Three motor leads run side by side along the top of a drone's arm, and a propeller turns nearly 18 mm above it. Grass, gravel and crashes chafe the leads there. Please design a sleeve that shields them.

Each lead is 1.9 mm in diameter, and they lie 2.2 mm apart centre to centre. The sleeve is slid over their free ends before they are soldered. It sits on the arm's flat top, 19.5 mm wide. Measured along the arm from the craft's centre, the free stretch runs from 39 mm, where the frame plates end, to 91 mm, where the motor's own lead sleeve begins.

One band of 22 mm wide tape, wound round arm and sleeve, holds it down, so it should have no sharp corners that cut the tape. It has to be soft enough to take knocks. We need 1,600 a year.

The three leads together are 6.3 mm wide and 1.9 high. A slot of 7.2 × 2.3 mm lets them slide through without letting them cross over.

Outside, the sleeve is 10.6 × 5 mm. At mid-length that leaves 1.35 mm of elastomer above the leads and 1.7 at the sides. The low, wide section sits flat on the arm, and 2 mm corner radii let the tape wrap round without being cut. A length of 25 mm would be enough to let the ends show beyond the 22 mm tape, so that the tape edge never touches a lead. But it would shield only 25 of the 52 mm of free leads, and leave 27 mm open to grass, gravel and crashes. So the sleeve is 45 mm long, from 45 to 90 mm along the arm. The 6 mm next to the plates stay free for the leads to rise over them, and 1 mm stays free before the motor's own lead sleeve.

At 1,600 a year a small injection mould is worthwhile, and TPE gives a soft part that needs no curing. The mould parts at mid-length. Outside and slot are drafted 0.6 degrees both ways from there, so the slot is widest at its mouths, where the leads are threaded in. The wall above the leads thins to 0.9 mm there. The outer end edges are rounded by 0.5 mm.

The model, in CadQuery:

```python
"""Wire guard. A sleeve along z, drafted both ways from its middle.

The origin is the sleeve's middle, 67.5 mm along the arm from the craft's centre; y points up from the arm.
"""

import cadquery as cq

DRAFT = 0.6
GUARD_SPAN, GUARD_W, GUARD_H, GUARD_R, GUARD_EDGE, GUARD_SLOT = (45, 90), 10.6, 5, 2, 0.5, (7.2, 2.3)

half = (GUARD_SPAN[1] - GUARD_SPAN[0]) / 2
outline = cq.Sketch().rect(GUARD_W, GUARD_H).vertices().fillet(GUARD_R)
slot = cq.Workplane("XY").slot2D(*GUARD_SLOT).extrude(half, taper=-DRAFT)
guard = (
    cq.Workplane("XY")
    .placeSketch(outline)
    .extrude(half, taper=DRAFT)
    .faces(">Z")
    .edges()
    .fillet(GUARD_EDGE)
    .cut(slot)
    .mirror("XY", union=True)
)

result = guard
```
